This plate is the back half of the fixed jaw and fixed handle of crimping pliers; 50,000 are needed a year. Measured from the jaw pivot, with x toward the handle and y up, it takes a 5.94 mm pivot pin at (0, 0), an 8.94 mm journal at (48, 5.5), 4 mm die dowels at (−37.5, 10) and (−23.5, 10), an M3 die screw at (−30.5, 10), 2.9 mm spacer ends at (5.5, 13) and (133.5, 8), and a 3 mm spring pin at (−1, 22.5). Its inner face lies 2.6 mm from the tool's mid-plane at the pivots and 4 mm at the die, forward of x = −18. Terminals enter below y = 5.5 there. A grip starts at (68, −2.8), rising 2.9°; its pocket runs from 2.2 mm above its inner face to 19.4 mm, falling to 17 mm at 12 mm in, 15 mm at 45 mm in and 10 mm at 92 mm in, with a latch window 21.4 to 30.6 mm in. The plate carries up to 6.5 kN at the pivot, 2.8 kN at the journal and 4.4 kN at the rear dowel.

One pressed plate can be jaw and handle at once, so no joint lies in the load path. I use 3 mm C45, hardened to 46 HRC and blackened. At the pivot the pin bears with 6,500 / (5.94 × 3) = 365 MPa, which hardened C45 stands easily.

The 1.4 mm step is pressed in a progressive die. It starts at x = −9.2, clear of the pivot hole, and ends at x = −16, just behind the die's seat. Its inside bend radius is 6 mm, twice the thickness, so the steel doesn't crack. Pivot and dowel holes are reamed before hardening.

The outline leaves 6 mm of steel round the pivot hole and 4.9 mm round the journal. The jaw edge runs at y = 6, clear of the terminals, with 2 mm left beside the dowel holes. Inside the grip the plate tapers with the pocket, and a 1 mm barb snaps into the window.

The model, in FreeCAD:

```python
"""Back frame plate."""

from math import acos, atan2, cos, degrees, hypot, radians, sin, tan
import FreeCAD as App
import Part
from FreeCAD import Vector


def polar(r, angle):
    return Vector(r * cos(radians(angle)), r * sin(radians(angle)), 0)


def heading(v):
    return degrees(atan2(v.y, v.x))


T, SIDE_T = 2.5, 3  # jaw and link plates; frame and handle plates
PLAY = 0.1
INNER = T + PLAY  # inner faces of frame and handle plates
DIE_T = 8
FRAME_STEP = (-9.2, INNER, SIDE_T, 6, 17)
A = Vector(0, 0, 0)
D = Vector(48, 5.5, 0)
PIVOT_HOLE = 6
NOSE_X = -46.5
DIE_Y = -0.5
THROAT = 6.5  # from the dies' centre line to the plates
DIE_SCREW_X, DIE_ROW, DIE_PIN_PITCH = -30.5, 10.5, 7
SCREW_HOLE = 3.4
DOWEL_SLIP = 4.05
PIN_HOLE = 3
STOP_PIN = (5.5, 13)  # a shoulder pin that spaces the frame plates and stops the jaw
SPRING_PIN = (-1, 22.5)
JOURNAL_HOLE = 9
FIXED_GRIP = App.Placement(Vector(68, -2.8, 0), App.Rotation(Vector(0, 0, 1), 2.9))
TANG_BACK = [(-21.5, 27.2, 15), (-2, 19.8, 30), (12, 17, 60), (45, 15, 60), (92, 10, 3)]
TANG_Y, TANG_PIN, BARB_H = 2.2, (66, 7.5), 1
BARB_X, BARB_L = 21.5, 9
DRAFT = 0.55


def seen_from(frame, corners):
    places = [(frame.multVec(Vector(x, y, 0)), r) for x, y, r in corners]
    return [(p.x, p.y, r) for p, r in places]


def outline(corners):
    """A closed wire from corners (x, y, radius)."""
    arcs = []
    for i, (x, y, r) in enumerate(corners):
        p = Vector(x, y, 0)
        u = (Vector(*corners[i - 1][:2]) - p).normalize()
        v = (Vector(*corners[(i + 1) % len(corners)][:2]) - p).normalize()
        half = atan2(hypot(u.x - v.x, u.y - v.y), (u + v).Length)
        reach = r / tan(half)
        middle = p + (u + v).normalize() * (r / sin(half) - r)
        arcs.append((p + u * reach, middle, p + v * reach))
    edges = []
    for i, arc in enumerate(arcs):
        edges.append(Part.LineSegment(arcs[i - 1][2], arc[0]).toShape())
        edges.append(Part.Arc(*arc).toShape())
    return Part.Wire(edges)


def boss(before, centre, r, after):
    """Corners of an anticlockwise outline that runs from before, round centre, to after."""
    a, b = Vector(*before[:2]) - centre, Vector(*after[:2]) - centre
    start, end = heading(a) + degrees(acos(r / a.Length)), heading(b) - degrees(acos(r / b.Length))
    quarter = (end - start) % 360 / 4
    corners = [centre + polar(r / cos(radians(quarter)), start + k * quarter) for k in (1, 3)]
    return [before, *[(p.x, p.y, r - 0.01) for p in corners], after]


def tang_y(x):
    return TANG_Y + (x - BARB_X) * tan(radians(DRAFT))


def tang():
    """The part of a plate inside the grip, with the barb that snaps into the window."""
    end, heel = TANG_BACK[-1][0], BARB_X + BARB_L
    barb = [(heel, tang_y(heel), 1), (heel - 2.5, TANG_Y - BARB_H, 1), (BARB_X, TANG_Y - BARB_H, 0.15), (BARB_X, TANG_Y + 0.15, 0.4)]
    return [*TANG_BACK[2:], (end, tang_y(end), 3), *barb]


def thick_bend(face, arc, h):
    """A bend from its middle face out to h, with side walls square to that face."""
    centre, radius = arc.Curve.Center, arc.Curve.Radius

    def raised(p, d):
        return p + Vector(p.x - centre.x, 0, p.z - centre.z) * (d / radius)

    # the bend over the full width of the sheet
    a, m, b = arc.discretize(3)
    a1, m1, b1 = [raised(p, h) for p in (a, m, b)]
    section = Part.Wire([
        arc,
        Part.LineSegment(b, b1).toShape(),
        Part.Arc(b1, m1, a1).toShape(),
        Part.LineSegment(a1, a).toShape(),
    ])
    sheet = Part.Face(section).extrude(Vector(0, 100, 0))

    # side walls, a little longer than the sheet is thick
    walls = []
    for edge in face.Edges:
        points = edge.discretize(30)
        xs, ys = [p.x for p in points], [p.y for p in points]
        if max(xs) - min(xs) < 1e-5:
            continue  # joint with the next part of the plate
        low = [raised(p, -0.5 * h) for p in points]
        high = [raised(p, 1.5 * h) for p in points]
        if max(ys) - min(ys) < 1e-6:
            walls.append(Part.Face(Part.makePolygon([low[0], low[-1], high[-1], high[0], low[0]])))
            continue
        sides = []
        for side in (low, high):
            curve = Part.BSplineCurve()
            curve.interpolate(Points=side, Parameters=[float(i) for i in range(len(side))])
            sides.append(curve.toShape())
        walls.append(Part.makeRuledSurface(*sides))

    # the walls split the sheet into waste, bend and waste
    pieces = sheet.generalFuse(walls, 1e-5)[0].Solids
    return sorted(pieces, key=lambda s: s.CenterOfMass.y)[1]


def stepped(corners, step):
    """A back plate that steps out to take the die."""
    x, low, t, r, angle = step
    a, bend = radians(angle), r + t / 2
    ramp = (DIE_T / 2 - low - 2 * bend * (1 - cos(a))) / sin(a)
    run = 2 * bend * sin(a) + ramp * cos(a)
    z0, z1 = -(low + t / 2), -(DIE_T + t) / 2
    dx, dz = bend * sin(a), bend * (1 - cos(a))
    mx, mz = bend * sin(a / 2), bend * (1 - cos(a / 2))

    # the middle surface of the plate, seen from the side
    def at(px, pz):
        return Vector(px, -50, pz)

    profile = [
        Part.LineSegment(at(200, z0), at(x, z0)).toShape(),
        Part.Arc(at(x, z0), at(x - mx, z0 - mz), at(x - dx, z0 - dz)).toShape(),
        Part.LineSegment(at(x - dx, z0 - dz), at(x - run + dx, z1 + dz)).toShape(),
        Part.Arc(at(x - run + dx, z1 + dz), at(x - run + mx, z1 + mz), at(x - run, z1)).toShape(),
        Part.LineSegment(at(x - run, z1), at(-60, z1)).toShape(),
    ]
    plan = Part.Face(outline(corners)).extrude(Vector(0, 0, -10))

    # thicken the middle surface to both sides, square to the bends
    halves = []
    for edge in profile:
        face = edge.extrude(Vector(0, 100, 0)).common(plan).Faces[0]
        for h in (t / 2, -t / 2):
            if isinstance(edge.Curve, Part.Circle):
                halves.append(thick_bend(face, edge, h))
            else:
                halves.append(face.extrude(face.normalAt(0, 0) * h))
    return halves[0].multiFuse(halves[1:], 1e-5).removeSplitter()


def frame_corners():
    edge = DIE_Y + THROAT
    return [(NOSE_X, edge, 1.5), (-11, edge, 3.8), *boss((-10.2, 1.5, 1.5), A, 9, (11.5, -1.7, 16)), *boss((41, -1.7, 10), D, 9.4, (57, -0.2, 8)),
            *seen_from(FIXED_GRIP, [*TANG_BACK[:2], *tang()][::-1]), (-1, 27.5, 10), (-34, 20.5, 3), (NOSE_X, 12.5, 1.5)]


def frame_holes():
    y = DIE_Y + DIE_ROW
    pins = [(DIE_SCREW_X + k * DIE_PIN_PITCH, y) for k in (-1, 1)]
    p = FIXED_GRIP.multVec(Vector(*TANG_PIN))
    tang_pin = (p.x, p.y)
    return [([(A.x, A.y)], PIVOT_HOLE), ([(D.x, D.y)], JOURNAL_HOLE), (pins, DOWEL_SLIP),
            ([(DIE_SCREW_X, y)], SCREW_HOLE), ([STOP_PIN, SPRING_PIN, tang_pin], PIN_HOLE)]


result = stepped(frame_corners(), FRAME_STEP)
for places, d in frame_holes():
    for x, y in places:
        result = result.cut(Part.makeCylinder(d / 2, 20, Vector(x, y, -20)))

Part.show(result)
```
